The one button of a pool cleaner works a push switch on a small circuit board inside, and keeps the water out.

Heights from the board's top face, on the button's axis:
- the switch's plunger ends at 5 mm;
- a clear plastic cover clamps the button's edge from above, with a flat face at 2.0 mm. The hole in it is 16.7 mm;
- there is room for 25 mm across under the cover;
- the outer shell's surface is at 12 mm, with a hole of 17 mm.

It is pressed with a wet finger and should be found by touch. At 2 m depth the water pushes on it with 20 kPa, and this must not work the switch. Sun and chlorine. One in each of 50,000 cleaners a year.

Button and seal can be one piece if the piece is rubber, so I press it in silicone of 50 Shore A: a cap with a flange. The flange is 22 mm across and 2.5 mm thick. The cover squeezes it to 2.0 mm, a fifth, and that seals the hole.

The cap is 16.5 mm across, to slide in the 16.7 mm hole, and 12.8 mm high, so it stands 0.8 mm out of the shell for the finger to find. Its walls are 2.4 mm thick under the top and 2.2 mm at the foot, and its top is 2 mm.

Water at 2 m presses on the cap with 0.02 N/mm² × 214 mm² = 4.3 N. I estimate that this pushes it in by 0.3 mm at that hardness, to be tested; a silicone of 30 Shore A would give way about twice as far. A peg under the top therefore ends 0.7 mm above the switch. That leaves a margin at depth, and a finger still closes it easily.

The hollow is open below, so two mould halves parted on the flange's underside form it.

CAD program (CadQuery, mm):

```python
"""Button. Its flange is clamped on the circuit board, whose top face is z = 0.

PANEL_Z (the board's underside) and BUTTON_TOP are heights over the pool's floor.
"""

import cadquery as cq

BUTTON_D = 16.5
BOARD_T = 1.6
PANEL_Z = 159.4
BUTTON_FLANGE, BUTTON_TOP, BUTTON_WALL, SWITCH_H = (22, 2.5), 173.8, 2.4, 5
BUTTON_GAP = 0.7  # to the switch: 2 m of water press the button in by 0.3

r, (flange, t), top = BUTTON_D / 2, BUTTON_FLANGE, BUTTON_TOP - PANEL_Z - BOARD_T
section = [
    (r - BUTTON_WALL + 0.2, 0),
    (flange / 2, 0),
    (flange / 2, t),
    (r, t),
    (r, top),
    (0, top),
    (0, SWITCH_H + BUTTON_GAP),
    (1.8, SWITCH_H + BUTTON_GAP),
    (2.1, top - 2),
    (r - BUTTON_WALL, top - 2),
]
button = (
    cq.Workplane("XZ")
    .polyline(section)
    .close()
    .revolve(360, (0, 0), (0, 1))
    .faces(">Z")
    .edges()
    .fillet(0.8)
)

result = button
```
